Crews must be able to read the ratings of an outdoor circuit breaker without opening its cabinet. This plate carries them on the outside of the door.

- Door: painted steel, 2 mm thick, with four 3.2 mm holes at 54 mm to each side of the plate's centre and 29 mm above and below it.
- Room: the rubber edge of a window lies 39 mm below that centre, and the door's top edge 57 mm above it.
- Contents: voltage, current, breaking current, operating sequence, mass and serial number.
- It hangs in sun, rain and frost, at -30 to +40 °C, for the life of the breaker, and is wiped clean by hand.
- It carries no load.
- 300 a year, each with its own serial number.

Stainless steel needs no paint that could peel away with the lettering, and it stands rain for the life of the breaker. At 300 a year a stamping tool isn't worth its cost, so the plate is cut by laser and then tumbled, which takes the burr off edges that hands will wipe.

It measures 120 x 70 mm. That ends 4 mm above the window's rubber and leaves about 100 mm of width between the heads of 3 mm rivets for the data. The face is left plain for marking.

The four 3.2 mm holes match the door's and sit 6 mm from the edges, so 4.4 mm of metal remains outside each. One millimetre is stiff enough for a plate that lies flat on the door, and makes a grip of only 3 mm with the door's sheet. The corners are rounded to 3 mm so that they don't catch a cloth or a sleeve.

The model, in OpenSCAD:

```openscad
// Rating plate.

$fn = 96;

plate_w = 120;
plate_h = 70;
plate_t = 1;
plate_r = 3;
plate_rivets = [for (sx = [-1, 1], sy = [-1, 1]) [sx * 54, sy * 29]];
rivet_hole = 3.2;
eps = 0.01;

module bore(d, z0, z1, at = [[0, 0]]) {
    for (p = at)
        translate([p[0], p[1], z0 - eps])
            cylinder(d = d, h = z1 - z0 + 2 * eps);
}

module panel(width, height, radius, z0, z1) {
    translate([0, 0, z0])
        linear_extrude(z1 - z0)
            offset(r = radius)
                square([width - 2 * radius, height - 2 * radius], center = true);
}

difference() {
    panel(plate_w, plate_h, plate_r, 0, plate_t);
    bore(rivet_hole, 0, plate_t, plate_rivets);
}
```
